A removable centrifuge rotor needs a core that seats it on the motor and locks its lid. Datum: the core's underside, z up.

- Motor cone: 16 mm diameter at z 6, 10 mm at z 21, then an M8 thread to z 44.
- A captive nut clamps at z 34 with 5 N m. Its collar is 16.6 mm across and 6 mm high; undone, it must lift the rotor off.
- Aluminium rotor: 28 H6 bore, z 15 to 23, joined for good.
- Lid knob: 26.1 mm bore, with three 3 mm pins at z 61 whose tips reach radius 10.5 mm. It goes on from above, locks in under one turn and stays locked against 180 N upward. An O-ring, 23.5 x 1.5 mm, seals it.
- A sensor below reads two magnets, 4 x 2 mm, set 26 mm apart.
- 14,000 rpm, 1.1 N m; autoclaved at 121 °C.
- 2,000 a year.

Autoclaving and a precise cone call for turned stainless steel; 303 cuts well.

The cone centres the rotor. A 5 N m nut pulls with about 3.1 kN, and at a friction of 0.12 the cone carries some 8 N m against 1.1.

The rotor's seat is ground to 28.06 h5 and shrunk in, against a 36 mm flange below and a circlip above. Tolerances leave at least 0.038 mm of interference, and the autoclave takes about 0.017 of it. Speed takes more, so this fit is tight on margin.

The nut sits in a 17 mm well under a snap ring, which it pushes against when undone.

Three spiral grooves of 30 mm lead draw the lid down in less than half a turn. Each ends over a 0.3 mm hump in a pocket, where the upward push keeps the pin. Behind the pockets only 1.2 mm of wall remains to the well. The head narrows at the top to lead the knob in, and two blind pockets underneath take the magnets.

CAD program (build123d, mm):

```python
"""Hub. Three spiral grooves wind the rotor lid down onto its seal; each ends over a hump in a pocket, where the seal's push keeps the pin."""

from build123d import *

LOW = (Align.CENTER, Align.CENTER, Align.MIN)
CUT = Mode.SUBTRACT
SIDES = (-1, 1)
SEAT_D = 24
ROTOR_Z, HUB_Z, HUB_D, HUB_H, HUB_SEAT, NUT_SEAT = 136, 138, 26, 70, 28, 34
CONE = ((8, 6), (5, 21))  # radius and height in the hub of both ends; the tightened cone carries the torque
CODE_MAGNET, CODE_SPOTS = (4, 2), [(s * 13, 0) for s in SIDES]  # their number and spacing tell the rotor's type
RIM_Z = 52
KNOB_SPIGOT = 30
PIN_Z, PIN_D, LEAD, KNOB_TURN, HUMP = 61, 3, 30, 30, 0.3
HUB_SEAL_Z = 45.5


def outline(*corners):
    """A face through corners (u, v) or (u, v, radius)."""
    with BuildSketch() as s:
        Polygon(*[c[:2] for c in corners], align=None)
        for u, v, r in (c for c in corners if len(c) == 3):
            fillet(s.vertices().sort_by_distance((u, v, 0))[0], r)
    return s.sketch


def turned(*corners):
    """A body of revolution about Z from corners (r, z) or (r, z, radius)."""
    with BuildPart() as p:
        with BuildSketch(Plane.XZ):
            add(outline(*corners))
        revolve(axis=Axis.Z)
    return p.part


def ring(inside, outside, height):
    return turned((inside / 2, 0), (outside / 2, 0), (outside / 2, height), (inside / 2, height))


CLIPS = {SEAT_D: (22.9, 1.2), HUB_SEAT: (26.6, 1.5), KNOB_SPIGOT: (28.6, 1.5)}  # DIN 471: groove, thickness
ROTOR_WELL = [(72, RIM_Z), (72, 45, 2), (58, 31), (58, 25, 3), (HUB_SEAT / 2, 25)]
ROTOR_UNDER = [(88, 4), (75, 17, 8), (HUB_SEAT / 2, 17)]
NUT_COLLAR = (16.6, 6)
HUB_WELL, HUB_BORE, HUB_HEAD, NUT_RING_Z = 17, 9.5, 25.4, NUT_SEAT + NUT_COLLAR[1] + 1
NUT_GROOVE = (17.8, NUT_RING_Z, NUT_RING_Z + 1.1)  # snap ring SB 17
HUB_FIT, HUB_WEB = HUB_SEAT + 0.06, [ROTOR_Z - HUB_Z + side[-1][1] for side in (ROTOR_UNDER, ROTOR_WELL)]  # the fit stays tight at top speed and in the autoclave
HUB_OUTSIDE = [(HUB_HEAD / 2 - 1.2, HUB_H), (HUB_HEAD / 2, HUB_H - 3), (HUB_HEAD / 2, HUB_SEAL_Z + 5), (HUB_D / 2, HUB_SEAL_Z + 3), (HUB_D / 2, 29),
               (HUB_FIT / 2, 27), (HUB_FIT / 2, HUB_WEB[0]), (18, HUB_WEB[0]), (18, 0)]
HUB_GROOVES = [(CLIPS[HUB_SEAT][0], HUB_WEB[1], HUB_WEB[1] + CLIPS[HUB_SEAT][1] + 0.1), (23.7, HUB_SEAL_Z - 1, HUB_SEAL_Z + 1)]  # circlip, O-ring: diameter, from, to
HUB_CONE = [(9.25, 0), (8.25, 1), (8.25, CONE[0][1]), *CONE, (CONE[1][0], CONE[1][1] + 2)]
GROOVE_W, GROOVE_DEPTH, GROOVE_Z, GROOVE_RUN = PIN_D + 0.5, 2.5, PIN_Z - 0.1, 0.5
TRACK_W, TRACK_FLOOR = PIN_D + 1, 9.7
TRACK = [(u, PIN_Z - (TRACK_W - PIN_D) / 2 + rise) for u, rise in ((3.6, 0.15), (-1.9, -HUMP), (-2.9, 0), (-3.7, 0))]  # spiral's foot, hump, pocket: across, height
TRACKS = [Plane.YZ.rotated((0, 0, a + KNOB_TURN / 2)) for a in (0, 120, 240)]

with BuildPart() as p:
    add(turned(*HUB_OUTSIDE, *HUB_CONE, (HUB_BORE / 2, CONE[1][1] + 2), (HUB_BORE / 2, NUT_SEAT), (HUB_WELL / 2, NUT_SEAT), (HUB_WELL / 2, HUB_H)))
    for d, low, high in HUB_GROOVES:
        with Locations((0, 0, low)):
            add(ring(d, d + 4, high - low), mode=CUT)
    with Locations((0, 0, NUT_RING_Z)):
        Cylinder(NUT_GROOVE[0] / 2, NUT_GROOVE[2] - NUT_RING_Z, align=LOW, mode=CUT)
    with Locations(*CODE_SPOTS):
        r, depth = CODE_MAGNET[0] / 2 + 0.05, CODE_MAGNET[1]
        add(turned((0, 0), (r, 0), (r, depth), (0, depth + 0.6 * r)), mode=CUT)
    with BuildPart(mode=Mode.PRIVATE) as groove:
        with BuildSketch(Plane.XZ), Locations((HUB_HEAD / 2, 0)):
            Rectangle(2 * GROOVE_DEPTH, GROOVE_W)
        sweep(path=Edge.make_helix(LEAD, LEAD / 2, HUB_HEAD / 2), is_frenet=True)
    with Locations((0, 0, GROOVE_Z - GROOVE_RUN)), PolarLocations(0, 3, KNOB_TURN - 360 * GROOVE_RUN / LEAD):
        add(groove.part, mode=CUT)
    with BuildSketch(*[plane.offset(TRACK_FLOOR) for plane in TRACKS]):
        for a, b in zip(TRACK, TRACK[1:]):
            SlotCenterPoint((Vector(a) + Vector(b)) / 2, b, TRACK_W)
    extrude(amount=5, mode=CUT)

result = p.part
```
